A robot's tail sweeps from side to side on a hinge whose lower journal is this pin. Measured from the inner face of the tail's lower ear, the ear is 4 mm thick with a reamed 4 mm hole through it. Inward, a plastic bush with a 6 mm bore begins at 0.1 and ends at 3.3, and a servo's case follows at 3.5, which the pin must not touch. When the tail's tip is pressed on the ground, about 46 N act across the journal; the hinge swings 45 degrees each way on dry, dusty ground, the pin stays fixed in the ear, and five are needed a year.

The pin needs a smooth journal, a firm hold in a nylon ear and no rust, so it is turned from 303 stainless steel.

The journal is 5.94 mm in diameter, 0.06 under the bush's bore. At 3.2 mm long it fills nearly the whole bush and still ends 0.3 short of the servo. Less the chamfers, about 2.5 mm of it bears, so the pressure on the bush is 46 / (5.94 x 2.5) = 3.1 MPa.

The seat in the ear is knurled to 4.08 mm over nearly all of the ear's 4 mm, so it bites into the 4 mm hole. The step up to the journal rests on the ear's inner face and sets the depth.

Beyond the seat the pin goes on for 3 mm at 3.9 mm diameter. This end enters the hole first and holds the pin square before the knurl starts to cut. It then stands out under the ear.

CAD program (build123d, mm):

```python
"""Sweep pin. The end that stands out under the ear, the knurled seat, and the journal, whose shoulder is z = 0."""

from build123d import *

EDGE = 0.3  # lead-in of turned pieces and their seats
SWEEP_JOURNAL_D = 5.94
EAR_T = 4
PIN_END_D = 3.9
PIN_END_L = 3
PIN_SEAT_D = 4.08
PIN_JOURNAL_L = 3.2
SWEEP_PIN = [(0, -EAR_T - PIN_END_L), (PIN_END_D / 2 - EDGE, -EAR_T - PIN_END_L), (PIN_END_D / 2, EDGE - EAR_T - PIN_END_L), (PIN_END_D / 2, -EAR_T), (PIN_SEAT_D / 2, EDGE - EAR_T), (PIN_SEAT_D / 2, 0),
             (SWEEP_JOURNAL_D / 2, 0), (SWEEP_JOURNAL_D / 2, PIN_JOURNAL_L - EDGE), (SWEEP_JOURNAL_D / 2 - EDGE, PIN_JOURNAL_L), (0, PIN_JOURNAL_L)]
profile = SWEEP_PIN

with BuildPart() as part:
    with BuildSketch(Plane.XZ):
        Polygon(*profile, align=None)
    revolve(axis=Axis.Z)

result = part.part
```
